Children's hands will find this cover, so it must not open without a tool, and its screw must stay on it. It closes the cell box under a small robot.

Datum: the box's front edge, y rearward, z = 0 at the top of the lid's track. The track is open at the front and ends at y = 60.2. It is 51.4 mm wide at the top and 2 mm deep, and its sides and rear end slope in by 1.6 mm at 45°. An M3 thread stands on the centre line at y = -3.4. The screw has a 2.3 mm waist for a 6 mm clip, with a recess for the clip above the lid.

The cells weigh 69 g and rest clear of it. It is opened by thumb once the screw is undone. 100 a year.

The track already holds three edges, so one screw at the front is enough. The plate is 2 mm thick and 50.8 mm wide, which leaves 0.3 mm of play on each side. Its sides and rear edge are bevelled 1.6 mm to lie on the track's slopes, and the rear corners are cut off to lead it in.

At the front a 10 mm round ear reaches out to the screw. Its 3.4 mm hole lets the thread through but not the 6 mm clip, so the screw stays on the lid.

For the thumb there is a panel, 38 x 42 mm and sunk 0.8 mm, with four ribs across the direction of sliding. The ribs end level with the plate, so nothing catches on the floor side.

I print it in ABS with the inner face on the bed. The bevels then lean inward and the panel is open upward, so it needs no support.

CAD program (FreeCAD, mm):

```python
"""Lid. Its bevelled edges lie on the housing's rim on three sides, and its screw holds the fourth.
Y counts from the robot's front axle, so the box's front edge is at y = 164.2; z = 0 is the lid's inner face, at the top of the track"""

import FreeCAD as App
import Part
from FreeCAD import Vector

PLAY = 0.3  # between printed pieces and what slides into them
TAIL_Y = 226
WALL = 1.6
M3_CLEAR = 3.4
HOLDER_L = 58
BAY_L = HOLDER_L + 2 * PLAY
BAY_Y = TAIL_Y - WALL - BAY_L / 2
BOX_FRONT = BAY_Y - BAY_L / 2 - WALL
LID_W = 50.8
LID_T = 2
LID_BEVEL = 1.6
LID_CORNER = 2
GRIP_W, GRIP_L, GRIP_H, GRIP_PITCH = 38, 42, 0.8, 6
EAR_D = 10
EAR_Y = BOX_FRONT + WALL - EAR_D / 2
SIDES = (-1, 1)


def dovetail(play):
    """The lid's plate under z = 0, bevelled along both sides and the rear; with play, its track in the housing"""
    width = LID_W + 2 * play
    length = TAIL_Y - WALL - PLAY + play - BOX_FRONT
    plate = Part.makeBox(width, length, LID_T, Vector(-width / 2, BOX_FRONT, -LID_T))
    edges = [
        e for e in plate.Edges
        if abs(e.CenterOfMass.z + LID_T) < 0.01 and e.CenterOfMass.y > BOX_FRONT + 0.01
    ]
    return plate.makeChamfer(LID_BEVEL, edges)


def ear_plan():
    r = EAR_D / 2
    arc = Part.Arc(Vector(-r, EAR_Y, 0), Vector(0, EAR_Y - r, 0), Vector(r, EAR_Y, 0)).toShape()
    sides = Part.makePolygon([
        Vector(r, EAR_Y, 0),
        Vector(r, EAR_Y + r, 0),
        Vector(-r, EAR_Y + r, 0),
        Vector(-r, EAR_Y, 0),
    ])
    return Part.Face(Part.Wire([arc] + sides.Edges))


lid = dovetail(0)

# The rear corners lead it into its track
corner = Part.makeBox(2 * LID_CORNER, 2 * LID_CORNER, LID_T, Vector(-LID_CORNER, -LID_CORNER, -LID_T))
corner.rotate(Vector(0, 0, 0), Vector(0, 0, 1), 45)
lid = lid.cut([corner.translated(Vector(side * LID_W / 2, TAIL_Y - WALL - PLAY, 0)) for side in SIDES])

lid = lid.fuse(ear_plan().extrude(Vector(0, 0, -LID_T))).removeSplitter()
lid = lid.cut(Part.makeCylinder(M3_CLEAR / 2, LID_T + 2, Vector(0, EAR_Y, -LID_T - 1)))

# A sunk panel with ribs for the thumb
grip = Part.makeBox(GRIP_W, GRIP_L, GRIP_H, Vector(-GRIP_W / 2, BAY_Y - GRIP_L / 2, -LID_T))
grip = grip.makeFillet(LID_CORNER, [e for e in grip.Edges if e.BoundBox.ZLength > GRIP_H / 2])
ribs = [
    Part.makeBox(GRIP_W + 2, WALL, GRIP_H + 2,
                 Vector(-GRIP_W / 2 - 1, BAY_Y + (i - 1.5) * GRIP_PITCH - WALL / 2, -LID_T - 1))
    for i in range(4)
]
lid = lid.cut(grip.cut(ribs))

result = lid.removeSplitter()
Part.show(result)
```
